- Prosthetic socket, fixed to its adapter by four M6 screws on a 36 square. The screws pass through the socket's nylon floor, which would creep under their pull and let them slacken. This part has to prevent that.
- Below the floor: the adapter's flat titanium plate. Above it: a tapped aluminium bar, 11 wide, centred on the screws.
- Floor: 4.5 thick; its holes will be drilled to suit.
- Screw pull: allow 10 kN. The wearer adds 160 N m across the two rows, which is 2.2 kN per screw.
- Must stay in place while the bar is laid on. Sweat and damp.
- Four per leg, 16,000 a year.

A metal tube through the floor carries the screw's pull from plate to bar, to keep the nylon out of the grip. It is 4.7 ± 0.05 mm long. The floor's own 4.5 mm would be too short: a moulded floor varies by about 0.1 either way, and where it stands proud of the sleeve the nylon takes the pull. At 10 kN the screw is stretched by only about 0.03 mm, so creep of that much slackens it. At 4.7 mm even the shortest sleeve stands 0.05 mm above the thickest floor. It is set flush with the floor's underside, and the bar is bedded in glue, which fills the gap of 0.05 to 0.35 mm above.

The bore is 6.4 mm, clear of the M6 screw. The outside is 10 mm, which stays inside the 11 mm bar all round. At the chamfered end that leaves 37 mm² of metal: 10 kN gives about 270 MPa and the wearer's 2.2 kN at most 60 more, against about 500 at which 7075-T6 yields.

At 16,000 a year the part should need almost no machining. Ten millimetres is a bar size, so the outside is left as it comes; the sleeve is drilled, chamfered by 0.3 at one end and parted off. It is glued into a hole 0.2 larger, which keeps it in place during assembly.

In sweat bare 7075 corrodes against the titanium plate; that would eat the sleeve's end and slacken the screw. So after parting off it is anodised, about 0.01 mm thick, and sealed. The film adds about 0.01 mm to the length, which stays within the tolerance.

The part in build123d (millimetres):

```python
"""Anchor sleeve, 7075-T6, anodised and sealed after parting off."""

from build123d import *

LEAD = 0.5  # usual lead-in chamfer; this sleeve's is 0.3
FLANGE_HOLE = 6.4
FLOOR_T = 4.5
SLEEVE_D = 10
SLEEVE_L = FLOOR_T + 0.2  # +/- 0.05: longer than the thickest floor, 4.6


def half_section(*points):
    """The section of a turned piece, to revolve about Z."""
    with BuildSketch(Plane.XZ) as sketch:
        with BuildLine():
            for start, end in zip(points, (*points[1:], points[0])):
                if len(end) == 3:
                    RadiusArc(start[:2], end[:2], end[2])
                else:
                    Line(start[:2], end)
        make_face()
    return sketch.sketch


def shaft_side(d, low, high, lead=LEAD):
    return [(d / 2 - lead, high), (d / 2, high - lead), (d / 2, low + lead), (d / 2 - lead, low)]


with BuildPart() as sleeve:
    revolve(half_section(*shaft_side(SLEEVE_D, 0, SLEEVE_L, 0.3)[:2], (SLEEVE_D / 2, 0), (FLANGE_HOLE / 2, 0), (FLANGE_HOLE / 2, SLEEVE_L)), Axis.Z)

result = sleeve.part
```
